Between the battery bay and the electronics of a toy quadcopter lies a partition that roofs the bay, guides the battery and carries the main circuit board. With z = 0 on its four mounting bosses at (±29, ±25), which take 2 mm screws, the battery is 33.4 mm wide, slides in along +y from the tail with its top at z = -0.2, and may arrive up to 1.9 mm too high. The battery's contact board stands in open slots at y = 29 to 30.6, its top at z = -0.4, and only the partition keeps it down. The board is 1 mm thick with 4.5 mm holes on a 39 mm square, must float between rubber rings of 4 mm bore and 1 mm cord held by 2 × 6 mm screws with 6 mm heads, and presses down with about 20 N in a hard landing; 50,000 are needed a year.

Guides, posts and a ramp on one thin plate call for an injection moulding, and ABS is strong enough. The plate is 1.1 mm thick with a 30 by 42 mm opening. Its front edge, at y = 32, reaches over the contact board.

Four posts, 6 mm across, each carry a 4 mm spigot 2.6 mm high. That is the board plus two rings at 0.8 mm each. The screw head stops on the spigot, so the rings are always squeezed by 20 %, however hard the screw is driven.

Underneath, two ribs 4 mm deep and 40 long leave the battery a little over 0.2 mm a side. At the tail a lip 7 mm long rises by 2 mm and leads in a battery that arrives too high.

In a hard landing each post takes 5 N, 9.5 mm inboard of its screw. The plate bends most between the posts, where the strip behind the opening is 7.5 mm wide: at most 5 × 9.5 / (7.5 × 1.1² / 6) = 31 MPa, about three quarters of what ABS yields at.

The plate is not stiff enough to stay clear of the battery in such a landing. Even with its ends clamped, the 11 mm strip in front of the opening would sag by 5 × 9.5² × (3 × 58 - 4 × 9.5) / (24 × 2300 × 11 × 1.1³ / 12) = 0.9 mm, and the battery lies 0.2 mm below. So the plate comes to rest on the battery's case, whose side walls stand 2.8 mm inboard of the posts and take about 20 × 9.5 / 12.3 = 15 N.

The part in build123d (millimetres):

```python
"""Deck. Roofs the battery bay and carries the main board."""

import math
from build123d import *

WALL = 1.1
DRAFT = 0.6
PILOT_D = 1.6
CLEAR_D = 2.2
BAY_W = 34
LIP_L = 7
LIP_RISE = 2
DECK_FRONT = 32
DECK_BACK = -42
DECK_W = 46
DECK_SCREW_X = 29
DECK_SCREW_Y = 25
POST_D = 6
POST_H = 3
RING_BORE = 4
RING_SQUEEZED = 0.8
MAIN_T = 1
MAIN_PITCH = 39
CORNERS = {"front left": (-1, 1), "front right": (1, 1), "rear right": (1, -1), "rear left": (-1, -1)}


def fourfold(x, y, z=0, turn=0):
    """A place and its mirror images in both middle planes."""
    c, s = math.cos(math.radians(turn)), math.sin(math.radians(turn))
    return [Location((a * x, b * y, z), (0, 0, math.degrees(math.atan2(b * s, a * c)))) for a, b in CORNERS.values()]


BOARD_POSTS = fourfold(MAIN_PITCH / 2, MAIN_PITCH / 2)
DECK_SCREWS = fourfold(DECK_SCREW_X, DECK_SCREW_Y)


def polygon(corners, radius=0):
    with BuildSketch() as sketch:
        Polygon(*corners, align=None)
        if radius:
            fillet(sketch.vertices(), radius)
    face = sketch.face()
    return face if face.normal_at().Z > 0 else -face


def oblong(length, width, radius=0, at=(0, 0)):
    return polygon([(at[0] + a * length / 2, at[1] + b * width / 2) for a, b in ((-1, -1), (1, -1), (1, 1), (-1, 1))], radius)


def drawn(face, root, tip, draft=DRAFT, grow=0):
    """A drafted prism between two heights. It has the face's size, plus grow, at its tip and widens toward its root."""
    wire, spread = face.outer_wire(), abs(tip - root) * math.tan(math.radians(draft))
    ends = [(wire.offset_2d(more, kind=Kind.INTERSECTION) if abs(more) > 1e-6 else wire).moved(Pos(0, 0, z)) for more, z in ((grow + spread, root), (grow, tip))]
    return Solid.make_loft(ends, ruled=True) if draft else Solid.extrude(Face(ends[0]), (0, 0, tip - root))


def pin(d, root, tip, draft=DRAFT, lead=0):
    """A boss, or the core pin of a hole: d at its tip, widening toward its root. lead chamfers the tip; a negative one flares the root."""
    r, way = d / 2, math.copysign(1, tip - root)
    wide = r + abs(tip - root) * math.tan(math.radians(draft))
    foot = [(wide - lead, root), (wide, root - way * lead)] if lead < 0 else [(wide, root)]
    head = [(r, tip - way * lead), (r - lead, tip)] if lead > 0 else [(r, tip)]
    return turned([(0, root), *foot, *head, (0, tip)])


def pilot(mouth, bottom):
    """The hole for a screw that cuts its own thread, with a lead-in."""
    return pin(PILOT_D - 2 * (abs(bottom - mouth) - 2.5) * math.tan(math.radians(DRAFT)), mouth, bottom, lead=-0.2)


def turned(profile):
    """A solid of revolution about z from (radius, z) corners."""
    return Solid.revolve(Plane.XZ * polygon(profile), 360, Axis.Z)


def deck_underside(front):
    """The deck's underside from the side, from front back to the tip of the lip that leads the pack in."""
    return [(front, 0), (DECK_BACK + LIP_L, 0), (DECK_BACK, LIP_RISE)]


front, back, seat = DECK_FRONT, -DECK_SCREW_Y, WALL + POST_H
top = seat + MAIN_T + 2 * RING_SQUEEZED
with BuildPart() as deck:
    with BuildSketch():
        with Locations((0, (front + back) / 2)):
            RectangleRounded(DECK_W, front - back, 3)
        with GridLocations(0, 2 * DECK_SCREW_Y, 1, 2):
            SlotCenterToCenter(2 * DECK_SCREW_X, 7)
        RectangleRounded(30, 42, 4, mode=Mode.SUBTRACT)
        with Locations(*DECK_SCREWS):
            Circle(CLEAR_D / 2, mode=Mode.SUBTRACT)
    extrude(amount=WALL)
    with BuildSketch(Plane.YZ):
        line = deck_underside(back)
        add(polygon(line + [(y, z + WALL) for y, z in line[::-1]]))
    extrude(amount=BAY_W / 2 - 5, both=True)
    with Locations((-BAY_W / 2 - 0.5, 5), (BAY_W / 2 + 0.5, 5)):
        add(drawn(oblong(1.1, 40, 0.4), 0, -4))
    with Locations(*BOARD_POSTS):  # the screw seats on the spigot, which sets the rings' squeeze
        add([pin(POST_D, WALL, seat), pin(RING_BORE, seat, top, lead=0.3)])
        add(pilot(top, 0), mode=Mode.SUBTRACT)

result = deck.part
```
